Both eyes of an animatronic head, with their small servos, sit on one 3 mm plate that must come out through a hatch for repair. This part holds that plate on the head's frame. The frame here is a steel tube 50 mm wide and 30 mm high, running fore and aft, with a 2 mm wall and corners rounded to 4 mm. The eye plate stands upright across it and lies against the rear of this part, with its lower edge 1 mm above the tube. Its two M6 screws come from behind, 14 mm above the tube's top and 10 mm to each side of the middle. The eyes are 124 mm out to each side and 85 mm above the tube's top. The whole eye unit weighs under 1 kg and nods with the head at 25° a second. One a figure, 20 a year.

The eye plate has to come off again and again, while the tube's wall cannot be reached from inside. A small upright lug with its own threads solves that: it is welded to the tube once, and the two M6 screws are undone from the hatch side.

It is laser-cut from 8 mm S355, thick enough for eight turns of M6, so no loose nuts can fall into the head. The load is slight. The thickness is there for the thread and for a steady seat.

The foot is 38 mm wide on the 50 mm tube, which leaves 6 mm at each end. Only 2 mm of that is flat, as the tube's corners are rounded, so the welds at the ends are 2 mm fillets. A third weld runs along the front. The rear stays free of weld, or the eye plate would not lie flat against it. The plate is 28 mm high, with the holes at half height, and its upper corners are rounded to 4 mm. The threads are masked when the head's frame is painted.

CAD program (build123d, mm):

```python
"""Eye bracket, drawn lying flat: x runs across the tube from its middle, y up from its top; the eye plate lies against the face on z = 0."""

import math
from itertools import pairwise
from build123d import *

def polar(length, angle, start=(0, 0)):
    return start[0] + length * math.cos(math.radians(angle)), start[1] + length * math.sin(math.radians(angle))


def bearing_of(a, b):
    return math.degrees(math.atan2(b[1] - a[1], b[0] - a[0]))


def belt(*rounds):
    """The outline that runs counter-clockwise round circles (x, y, r); a negative r is a hollow corner, 0 a sharp one."""
    ends = []
    for (ax, ay, ar), (bx, by, br) in pairwise([*rounds, rounds[0]]):
        out = bearing_of((ax, ay), (bx, by)) - math.degrees(math.acos((ar - br) / math.dist((ax, ay), (bx, by))))
        ends.append((polar(ar, out, (ax, ay)), polar(br, out, (bx, by))))
    edges = []
    for (a, b), (c, _) in pairwise([*ends, ends[0]]):
        edges.append(Edge.make_line(a, b))
        if math.dist(b, c) > 0.001:
            edges.append(Edge.make_tangent_arc(b, Vector(b) - Vector(a), c))
    return Face(Wire(edges))


PLATE = 8  # the bracket's thickness
EYE_BRACKET, EYE_BOLTS = (38, 28), [(-10, 14), (10, 14)]  # its width and height; its M6 holes, from the middle of its foot


def plate(outline, thick, holes=(), windows=()):
    """A flat piece on z = 0; holes are (diameter, centres)."""
    with BuildPart() as piece:
        with BuildSketch():
            add(outline)
            for diameter, centres in holes:
                with Locations(*centres):
                    Circle(diameter / 2, mode=Mode.SUBTRACT)
            for window in windows:
                add(window, mode=Mode.SUBTRACT)
        extrude(amount=thick)
    return piece.part


width, high = EYE_BRACKET

result = plate(belt((-width / 2, 0, 0), (width / 2, 0, 0), (width / 2 - 4, high - 4, 4), (4 - width / 2, high - 4, 4)), PLATE, [(6, EYE_BOLTS)])
```
